This part ties a wafer robot's folded arm to its turning frame during transport and while the arm's zero is set, and is taken off before work; 60 are needed a year. The arm's own stop lies 0.5 degrees beyond the folded angle. With heights from the tub's floor and angles from the fork's direction about the shoulder axis, it joins three M3 threads in the arm, at 62 mm radius and 48.5, 208.5 and 308.5 degrees, where 2 mm spacers, welded under this part, end at 74 mm, to two M4 pillars whose tops are at 9 mm, at 118.5 mm radius and plus and minus 7.5 degrees, and it must clear a round flange between them, 210 mm across and 11 mm high. A 3 g bump puts about 20 N m on it about the shoulder, and it has to come out forwards through an opening 178 mm wide, between the tub's lip at 74 mm and the hand at 164 mm.

The two fixing levels are 65 mm apart, so a sheet with two bends joins them in one piece. Mild steel is enough, in 3 mm, and paint protects it in storage.

The top flange lies on the spacers and reaches from 62 mm behind the axis to 109 mm in front. The upright then drops to the pillars, its inner face 1 mm clear of the flange. The foot ends straight, 124 mm in front of the axis: an arc of that radius would leave 5 mm at its ends, and the bend alone takes 6 mm. The foot's two holes start 3 mm from the bend, and would draw out of round if they were cut in the flat sheet, so they are drilled after bending.

The bump gives 20 N m / 0.1185 m = 169 N at the foot, sideways. That lies in the plane of the upright, which is 110 mm wide: 169 N x 66 mm over 6,050 mm³ is only 2 N/mm². But the same 11.2 N m must leave the upright through the flat foot, which pulls on one pillar and presses on the other, 31 mm apart, with 360 N. With 6.5 mm from screw head to the upright's middle, and some 20 mm of the foot's width at work, that is 360 N x 6.5 mm over 30 mm³, or 78 N/mm², and mild steel yields at about 200. In 1.5 mm sheet it would be 360 N x 7 mm over 7.5 mm³, or 336 N/mm², and the foot would bend at the bump.

The M3 x 16 and M4 x 6 screws hold by 6.5 and 3 mm. The welded spacers are pieces of their own, and not in the model below.

At 68 mm high and 110 mm wide, the bracket passes through the 90 mm gap over the lip. The holes are 3.4 and 4.5 mm, with play for assembly. It lets the arm turn by 0.2 mm / 62 mm + 0.25 mm / 118.5 mm, or 0.3 degrees, either way: the zero is no truer than that, but stays short of the arm's stop.

CAD program (build123d, mm):

```python
"""Shipping lock. Ties the upper link to the tub's carrier for transport, and to set the reach's zero. Before work it is unscrewed, lifted and taken out under the fork.
Its five screws then go back into their holes, where the three in the link seal on their washers."""

import math
from build123d import *

CLEARANCE = {2: 2.4, 2.5: 2.9, 3: 3.4, 4: 4.5, 5: 5.5, 6: 6.6}
COUNTERBORE = {2: 4.5, 2.5: 5, 3: 6.2, 4: 7.6, 5: 9.5, 6: 11}
SEALING_T = 1  # of a bonded sealing washer
FOLDED = 128.5
LOCK_T, LOCK_Y, LOCK_BACK, LOCK_FRONT, LOCK_TOP, LOCK_FOOT_END = 3, 55, -62, 109, 77, 124
LOCK_PILLAR = 8
LOCK_FOOT = SEALING_T + LOCK_PILLAR


def polar(radius, angle, centre=(0, 0)):
    return centre[0] + radius * math.cos(math.radians(angle)), centre[1] + radius * math.sin(math.radians(angle))


def both_sides(*points):
    return [(x, side * y) for x, y in points for side in ((1, -1) if y else (1,))]


def on_top(points, z):
    return [Location((x, y, z)) for x, y in points]


LOCK_HOLES = both_sides(polar(62, 80), (-62, 0))
LOCK_FOOT_HOLES = both_sides(polar(118.5, 7.5))
INWARD = Align.CENTER, Align.CENTER, Align.MAX
CUT = Mode.SUBTRACT


def drill(places, diameter, depth):
    with Locations(*places):
        Cylinder(diameter / 2, depth, align=INWARD, mode=CUT)


def clear(places, size, depth, sunk=0):
    drill(places, CLEARANCE[size], depth)
    if sunk:
        drill(places, COUNTERBORE[size], sunk)


def strip(points, thickness, radius):
    """The section of a sheet that is bent along a centre line."""
    with BuildLine() as path:
        FilletPolyline(*points, radius=radius + thickness / 2) if len(points) > 2 else Line(*points)
    with BuildSketch() as section:
        trace(path.edges(), thickness)
    return section.sketch


LOCK_LINE = [(LOCK_BACK, LOCK_TOP - LOCK_T / 2), (LOCK_FRONT - LOCK_T / 2, LOCK_TOP - LOCK_T / 2), (LOCK_FRONT - LOCK_T / 2, LOCK_FOOT + LOCK_T / 2), (LOCK_FOOT_END, LOCK_FOOT + LOCK_T / 2)]
LOCK_TOP_HOLES = [polar(math.hypot(x, y), FOLDED + math.degrees(math.atan2(y, x))) for x, y in LOCK_HOLES]

with BuildPart() as lock:
    extrude(Plane.XZ * strip(LOCK_LINE, LOCK_T, LOCK_T), LOCK_Y, both=True)
    clear(on_top(LOCK_TOP_HOLES, LOCK_TOP), 3, LOCK_T)
    clear(on_top(LOCK_FOOT_HOLES, LOCK_FOOT + LOCK_T), 4, LOCK_T)  # drilled after bending

result = lock.part
```
